This is one side wall of a vacuum gripper's housing; it hangs the suction pad from the top plate. Heights run down from the tool flange's face, the rest from the tool's axis. The top plate's underside is at 12 mm, with M8 screws 89 mm out at −75, 0 and 75 mm, and a 6 mm dowel at 38 mm. The pad's block has its top at 255 mm, 130 mm long, with M8 threads 115 mm out at ±40 mm. A front cover lies 98 mm out, with M5 screws 91 mm ahead, at 23, 98 and 174 mm. A flat rear cover lies 107 mm behind, with M4 screws 93 mm out, at 40 and 170 mm. A blower tube of 29 mm bore ends 87 mm out, 55 mm behind the axis and 159 mm down. The wall carries about 350 N, plus knocks. 300 a year.

The load steps outward: the wall stands about 93 mm from the axis, the pad's screws at 115 mm. A casting makes wall, foot and rib in one piece, and at 300 a year a sand pattern pays where a die would not.

- **Wall:** 10 mm of A356, parted at its inner face, with 1.5° draft. 350 N × 22 mm bends it to about 4 MPa, so the thickness serves casting and knocks.
- **Top edge:** a lip 8 mm deep and 22 mm high widens it to 18 mm, which leaves metal on both sides of the M8 threads.
- **Foot:** it reaches 42 mm out from the inner face and is 130 mm long, like the block. Milled flats give the two screw heads a square seat over 10 mm of metal.
- **Rib:** it runs up the middle from the foot, between the screws.
- **Air hole:** 30 mm, in line with the tube, so the blower's hot air leaves the housing.

Top edge and underside carry 3 mm of stock and are milled.

CAD program (FreeCAD, mm):

```python
"""Near gripper side. x forward, y up from the tool flange, z outward from the inner face."""

import math

import FreeCAD as App
import Part
from FreeCAD import Vector

PITCH = {3: 0.5, 4: 0.7, 5: 0.8, 6: 1, 8: 1.25, 10: 1.5, 12: 1.75, 16: 2, 22: 1.5}
CLEAR = {3: 3.4, 4: 4.5, 5: 5.5, 6: 6.6, 8: 9, 10: 11, 12: 13.5, 16: 17.5}
LEAD = 0.5  # lead-in chamfer of seats, spigots and shaft ends
DRAFT = 1.5  # of all sand castings, degrees
UP = Vector(0, 0, 1)
BOX_X, BOX_Y, BOX_H, TOP_T, SIDE_T = 107, 98, 200, 12, 10
NOTCH, FOOT_X, FOOT_Y, SIDE_FOOT_T, SIDE_H, SIDE_STOCK = (86, 233), 65, 130, 10, 255, 3
LIP, LIP_H, RIB_T, RIB_TOP = 8, 22, 8, 140
TOP_SCREWS = [(x, y) for x in (-75, 0, 75) for y in (-89, 89)]  # with these out, the gripper comes off its top plate as a unit
TOP_DOWELS, TOP_DOWEL = [(38, -89), (38, 89)], 6
EXHAUST, EXHAUST_AT = 30, (-55, -159)
COVER_SCREW_X = 91
COVER_SCREW_Z = (-23, -98, -174)
BACK_SCREW_Z = (-40, -170)
BLOCK_W = 30
FOOT_SCREW_X = 40


def drilled(part, points, way, d, depth):
    """Holes that enter, at these points, a face that looks that way."""
    return part.cut([Part.makeCylinder(d / 2, depth, point, way * -1) for point in points])


def seat(part, points, way, d, depth, lead=LEAD):
    """A reamed or bored hole with its lead-in."""
    part = drilled(part, points, way, d, depth)
    return part.cut([Part.makeCone(d / 2 + lead, d / 2, lead, point, way * -1) for point in points])


def tapped(part, points, way, d, depth):
    """A blind thread, with its core hole three pitches deeper."""
    part = drilled(part, points, way, d, depth)
    return drilled(part, points, way, tap_drill(d), depth + 3 * PITCH[d])


def tap_drill(d):
    return round(d - PITCH[d] + 0.001, 1)


def inside_corners(part):
    """The sharp, hollow edges of a casting, which the pattern maker rounds."""
    corners = []
    for edge in part.Edges:
        faces = part.ancestorsOfType(edge, Part.Face)
        if len(faces) != 2:
            continue
        middle = edge.valueAt(sum(edge.ParameterRange) / 2)
        a, b = [face.normalAt(*face.Surface.parameter(middle)) for face in faces]
        if a.dot(b) < 0.95 and part.isInside(middle + (a - b).normalize() * 0.1, 1e-4, False):
            corners.append(edge)
    return corners


def drafted(corners, height, radius=0):
    """A block that narrows away from z = 0; corners run counterclockwise, hollow ones get the radius."""
    def outline(z, inset):
        runs = []
        for i, corner in enumerate(corners):
            p = Vector(*corner, z)
            before = Vector(*corners[i - 1], z)
            after = Vector(*corners[(i + 1) % len(corners)], z)
            a = UP.cross(p - before).normalize()  # inward normals of the two sides
            b = UP.cross(after - p).normalize()
            miter = (a + b) * (1 / (1 + a.dot(b)))
            if a.cross(b).z < 0:
                center, r = p - miter * radius, radius + inset
                runs.append([center + a * r, center + (a + b).normalize() * r, center + b * r])
            else:
                runs.append([p + miter * inset])
        edges = []
        for run, following in zip(runs, runs[1:] + runs[:1]):
            if len(run) == 3:
                edges.append(Part.Arc(*run).toShape())
            edges.append(Part.makeLine(run[-1], following[0]))
        return Part.Wire(edges)

    inset = abs(height) * math.tan(math.radians(DRAFT))
    return Part.makeLoft([outline(0, 0), outline(height, inset)], True, True)


def rectangle(x, low, high):
    return [(-x, low), (x, low), (x, high), (-x, high)]


SIDE_IN, BLOCK_Y = BOX_Y - SIDE_T, FOOT_Y - BLOCK_W / 2
FOOT_FLAT, FOOT_FLAT_Z = (30, 16), SIDE_T + 6
FOOT_FLATS = [(x, SIDE_FOOT_T - SIDE_H + FOOT_FLAT[1] / 2) for x in (-FOOT_SCREW_X, FOOT_SCREW_X)]


def side_outline():
    half = [(FOOT_X, -SIDE_H - SIDE_STOCK), (FOOT_X, -NOTCH[1]), (NOTCH[0], -BOX_H), (BOX_X, -BOX_H), (BOX_X, SIDE_STOCK - TOP_T)]
    return half + [(-x, y) for x, y in half[::-1]]


def side_rib():
    """Stiffens the foot; its flanks lean in for draft."""
    base, crest, foot = RIB_T / 2 + 1.5, RIB_T / 2, SIDE_FOOT_T - SIDE_H
    section = [(-base, 1), (base, 1), (crest, FOOT_Y - SIDE_IN), (-crest, FOOT_Y - SIDE_IN), (-base, 1)]
    section = Part.Face(Part.makePolygon([Vector(x, foot - 1, z) for x, z in section]))
    flank = [(foot - 1, 0), (-RIB_TOP, 0), (-RIB_TOP, SIDE_T), (foot - 1, FOOT_Y - SIDE_IN - 2), (foot - 1, 0)]
    flank = Part.Face(Part.makePolygon([Vector(-RIB_T, y, z) for y, z in flank]))
    return section.extrude(Vector(0, 1 - foot - RIB_TOP, 0)).common(flank.extrude(Vector(2 * RIB_T, 0, 0)))


def side_casting():
    """Parted at the inner face, z = 0, with stock on the top edge and under the foot."""
    plate = drafted(side_outline(), SIDE_T, 12)
    bottom, top = -SIDE_H - SIDE_STOCK, SIDE_STOCK - TOP_T
    foot = drafted(rectangle(FOOT_X, bottom, bottom + SIDE_FOOT_T + 2 * SIDE_STOCK), FOOT_Y - SIDE_IN)
    lip = drafted(rectangle(BOX_X, top - LIP_H - SIDE_STOCK, top), -LIP)
    side = plate.multiFuse([foot, lip, side_rib()]).removeSplitter().Solids[0]
    return side.makeFillet(3, inside_corners(side))


def slot(length, width, height, x, y, z):
    """An upright slot, long in x, centred on x and y."""
    r, half = width / 2, (length - width) / 2
    a, b = Vector(x - half, y - r, z), Vector(x + half, y - r, z)
    c, d = Vector(x + half, y + r, z), Vector(x - half, y + r, z)
    outline = Part.Wire([
        Part.makeLine(a, b),
        Part.Arc(b, Vector(x + length / 2, y, z), c).toShape(),
        Part.makeLine(c, d),
        Part.Arc(d, Vector(x - length / 2, y, z), a).toShape(),
    ])
    return Part.Face(outline).extrude(Vector(0, 0, height))


side = side_casting()
side = side.common(Part.makeBox(3 * BOX_X, SIDE_H - TOP_T, 3 * FOOT_Y, Vector(-1.5 * BOX_X, -SIDE_H, -1.5 * FOOT_Y)))
side = tapped(side, [Vector(x, -TOP_T, y - SIDE_IN) for x, y in TOP_SCREWS if y > 0], Vector(0, 1, 0), 8, 15)
side = seat(side, [Vector(x, -TOP_T, y - SIDE_IN) for x, y in TOP_DOWELS if y > 0], Vector(0, 1, 0), TOP_DOWEL, 11)
side = side.cut([slot(*FOOT_FLAT, FOOT_Y, x, y, FOOT_FLAT_Z) for x, y in FOOT_FLATS])  # flats for the screws' heads
side = drilled(side, [Vector(x, -SIDE_H, BLOCK_Y - SIDE_IN) for x in (-FOOT_SCREW_X, FOOT_SCREW_X)], Vector(0, -1, 0), CLEAR[8], SIDE_FOOT_T)
side = drilled(side, [Vector(*EXHAUST_AT, SIDE_T)], UP, EXHAUST, SIDE_T)
side = drilled(side, [Vector(COVER_SCREW_X, y, SIDE_T) for y in COVER_SCREW_Z], UP, 5, SIDE_T + LIP)  # tapped
side = tapped(side, [Vector(-BOX_X, y, SIDE_T / 2) for y in BACK_SCREW_Z], Vector(-1, 0, 0), 4, 10)

result = side
Part.show(result)
```
